Stops a small rotary table from turning while a cut is made.

- Works radially through an M5 thread in an iron wall, from 40 to 51.3 mm from the table's axis.
- Presses on the table's ground steel journal, 79.97 mm across. The plain band is 4.6 mm high, and the screw's axis lies 1.7 mm above its lower edge.
- The table's rim, 50 mm in radius, overhangs the screw; its underside is 4 mm above the screw's axis.
- Must hold 8 N m. The journal is pushed against the far side of its bore, so both sides rub.
- Must not mark the journal.
- Worked with a spanner or a screwdriver, many times a day.
- 2,000 a year.

Holding 8 N m on two rubbing sides at a friction of 0.14 takes 8 / (2 x 0.14 x 0.040) = 714 N. An M5 screw gives that at about 0.71 N m, which a screwdriver can supply.

The whole screw is nickel-plated brass. Under the thin plating its tip is softer than the steel journal and wears first. The tip is 3 mm across and 1 long. It reaches 1.5 mm below the axis and so stays on the plain band; the full 5 mm thread would overlap its edge.

It is turned from hexagon bar 9.525 across flats. The head's corners rise 5.5 mm, higher than the rim's underside, so the head must stay outside the rim. A shank of 17 puts it 57 mm from the axis, 7 mm clear. The head is 11 long, with a slot 1.2 wide and 2.5 deep.

CAD program (CadQuery, mm):

```python
"""Table lock screw. The origin is on the screw's axis, under the head; z points away from the table's axis."""

from math import cos, radians, tan
import cadquery as cq

LOCK_AF = 9.525
LOCK_HEAD = 11
LOCK_L = 17
LOCK_SLOT = (1.2, 2.5)
LOCK_TIP, LOCK_TIP_L = 3, 1  # the brass tip bears wholly on the table's journal and leaves no mark


def turned(*outline):
    """A solid of revolution about z from (diameter, z) corners."""
    return (
        cq.Workplane("XZ")
        .polyline([(d / 2, z) for d, z in outline])
        .close()
        .revolve(360, (0, 0, 0), (0, 1, 0))
    )


def hexagon_head(across, height):
    corners = across / cos(radians(30))
    return (
        cq.Workplane("XY")
        .polygon(6, corners)
        .extrude(height)
        .intersect(turned((0, 0), (corners + 1, 0), (corners + 1, height - (corners + 1 - across) / 2 * tan(radians(30))), (across, height), (0, height)))
    )


def lock_outline():
    return [(LOCK_TIP, -LOCK_L), (LOCK_TIP, LOCK_TIP_L - LOCK_L), (5, LOCK_TIP_L + 1 - LOCK_L), (5, 0)]  # M5


slot = (
    cq.Workplane("XY", origin=(0, 0, LOCK_HEAD))
    .rect(LOCK_SLOT[0], 2 * LOCK_AF)
    .extrude(-LOCK_SLOT[1])
)

screw = (
    hexagon_head(LOCK_AF, LOCK_HEAD)
    .union(turned((0, -LOCK_L), *lock_outline(), (0, 0)))
    .cut(slot)
)

result = screw
```
